Motor, valve and terminals of a travelling head sit in a box that is open at the top and the back, and service staff must get at all three at once. The origin is the box's lower front edge, in the middle; y points to the rear, z up. The side walls' outer faces are at x = ±47. Their top flanges lie at z = 157.5, with M3 threads at x = ±36, y = 62. A shelf's upturned rear edge has its outer face at y = 105.5, with M3 threads at x = ±29, z = 11. Two 4 mm air tubes go up through the top at x = 0, y = 87, in a grommet for a 14 mm hole. A second head passes behind, so nothing may stand beyond y = 110. The machines take 400 covers a year.

Roof and back in one piece open the box on two sides with four screws, so motor, valve and terminals are free together. Two separate panels would need a joint along the rear top edge, and something behind it to carry that.

It is a single L of 1.5 mm DC01, laser cut, folded once and powder coated. The roof is 107 mm deep and the back is 159 mm high, both 94 mm wide, flush with the side walls. The fold gives the piece its stiffness.

The back's outer face lies at y = 107. With button heads 1.65 mm high, it ends at 108.7 mm and stays clear of the passing head.

The 14 mm hole lets the grommet take both tubes side by side. This has a price: the tubes must be pulled off their fittings before the cover can be taken right away.

The part in build123d (millimetres):

```python
"""Head cover, drawn where it sits in the machine: the box's lower front edge is at y = -112, z = 552."""

from functools import cache
from build123d import *

def grid(us, vs):
    return [(u, v) for u in us for v in vs]


def both(half, middle=0):
    return (middle - half, middle + half)


CLEAR = {3: 3.4, 4: 4.5, 5: 5.5, 8: 9, 10: 11}
THIN = 1.5
SMALL_GROMMET = 14
Z_BACK = -112
HEAD_TOP = 711
BOX_X, BOX_REAR, BOX_Z = 47, -5, 552
BOX_SCREWS = grid(both(29), [563])
ROOF_SCREWS = grid(both(36), [-50])
SWITCH_WAY_Y, ROOF_WAY = -62, (0, -25)
VACUUM_SWITCH_AT, VACUUM_FILTER_AT = (-68, 644), (-68, 595)
WAY = {"+X": Vector(1, 0, 0), "-X": Vector(-1, 0, 0), "+Y": Vector(0, 1, 0), "-Y": Vector(0, -1, 0), "+Z": Vector(0, 0, 1), "-Z": Vector(0, 0, -1)}
CUT = Mode.SUBTRACT
HANGING = (Align.CENTER, Align.CENTER, Align.MAX)


def plane(axis, level):
    """The sketch plane across an axis; its coordinates are the other two, in the order x, y, z."""
    return {"X": Plane.YZ.offset(level), "Y": Plane.XZ.offset(-level), "Z": Plane.XY.offset(level)}[axis]


def seats(side, level, spots):
    """Places on a face that looks toward side, with z pointing out of it: for holes, and for the screws in them."""
    return [Location(Plane(plane(side[1], level).from_local_coords(spot), z_dir=WAY[side])) for spot in spots]


def prism(sketch, axis, span, mode):
    extrude(plane(axis, min(span)) * sketch, amount=abs(span[1] - span[0]), dir=WAY["+" + axis], mode=mode)


def profile(axis, span, corners, mode=Mode.ADD):
    """A polygon of (u, v) or (u, v, radius), extruded along the axis."""
    with BuildSketch() as sketch:
        Polygon(*[corner[:2] for corner in corners], align=None)
        for u, v, r in (corner for corner in corners if len(corner) == 3):
            fillet(sketch.vertices().sort_by_distance((u, v, 0))[0], r)
    prism(sketch.sketch, axis, span, mode)


def beside(path, distance):
    """The path moved to its left."""
    ways = [(Vector(b) - Vector(a)).normalized() for a, b in zip(path, path[1:])]
    normals = [Vector(-way.Y, way.X) for way in ways]
    mitres = [(a + b) / (1 + a.dot(b)) for a, b in zip(normals[:1] + normals, normals + normals[-1:])]
    return [(u + m.X * distance, v + m.Y * distance) for (u, v), m in zip(path, mitres)]


def folded(axis, span, path, t):
    """A strip of sheet, t thick to the left of the path, with an inside radius of t at each fold."""
    inner = beside(path, t)
    left = [(Vector(b) - Vector(a)).cross(Vector(c) - Vector(b)).Z > 0 for a, b, c in zip(path, path[1:], path[2:])]
    face = [path[0], *[(*p, 2 * t if turn else t) for p, turn in zip(path[1:], left)], path[-1]]
    back = [inner[0], *[(*p, t if turn else 2 * t) for p, turn in zip(inner[1:], left)], inner[-1]]
    profile(axis, span, face + back[::-1])


def drill(places, d, depth):
    with Locations(*places):
        Cylinder(d / 2, depth, align=HANGING, mode=CUT)


BOX_WAYS = seats("-X", -BOX_X, grid([SWITCH_WAY_Y], (VACUUM_SWITCH_AT[1], VACUUM_FILTER_AT[1]))) + seats("+Z", HEAD_TOP, [ROOF_WAY])


@cache
def make_head_cover():
    """Back and roof come off together, and leave motor, valve and terminals open."""
    with BuildPart() as cover:
        folded("X", both(BOX_X), [(BOX_REAR, BOX_Z), (BOX_REAR, HEAD_TOP), (Z_BACK, HEAD_TOP)], THIN)
        drill(seats("+Y", BOX_REAR, BOX_SCREWS) + seats("+Z", HEAD_TOP, ROOF_SCREWS), CLEAR[3], THIN)
        drill(BOX_WAYS[-1:], SMALL_GROMMET, THIN)
    return cover.part


result = make_head_cover()
```
